- Holds a cooling fan upright inside a closed vehicle hull.
- Fan: 120 x 120 x 38, 0.25 kg, with a 114 mm air opening and four M4 screw holes on a 105 mm square.
- Datum: the fan's axis, which lies 77 above a 3 mm steel floor.
- The screws go in from the fan's side; nobody can hold a nut behind.
- Shocks of 3 g from rough ground.
- The fan must come off for replacement with the hull otherwise assembled.
- 50 a year.

With no access behind, the frame itself has to hold the threads. A flat 3 mm plate gives an M4 screw about four turns, enough for a quarter-kilogram fan. I cut it from S235 by laser, tap the four holes in a jig and weld its lower edge to the floor.

The plate is 126 wide, 3 more than the fan on each side, and reaches from the floor to 63 above the axis. Its 114 opening matches the fan's, so it takes nothing from the air flow and still leaves 6 mm of metal at the narrowest place.

At 3 g the fan pulls with 7.4 N, 77 above the weld. That bends the foot to about 3 MPa, so it needs no ribs. The upper corners are rounded by 8. The threads stay free of paint.

The model, in build123d:

```python
"""Fan frame, drawn flat as it is cut. Origin on the fan's axis, which runs along Z; Y is up, and the lower edge stands on the belly, the hull's floor."""

from build123d import *

BELLY_Z = 190
BELLY_T = 3
FLOOR_Z = BELLY_Z + BELLY_T
SHEET_T = 3
FAN = 120
FAN_BORE = 114
FAN_SCREW = 52.5
FAN_Z = 270
FAN_SCREWS = [(s * FAN_SCREW, t * FAN_SCREW) for s in (1, -1) for t in (1, -1)]


def cut_circles(points, d):
    """Round holes in the open sketch."""
    with Locations(*points):
        Circle(d / 2, mode=Mode.SUBTRACT)


half, foot = FAN / 2 + 3, FLOOR_Z - FAN_Z
with BuildPart() as frame:
    with BuildSketch() as outline:
        with Locations((0, (half + foot) / 2)):
            Rectangle(2 * half, half - foot)
        fillet(outline.vertices().group_by(Axis.Y)[-1], 8)
        cut_circles([(0, 0)], FAN_BORE)
        cut_circles(FAN_SCREWS, 4)
    extrude(amount=SHEET_T)

result = frame.part
```
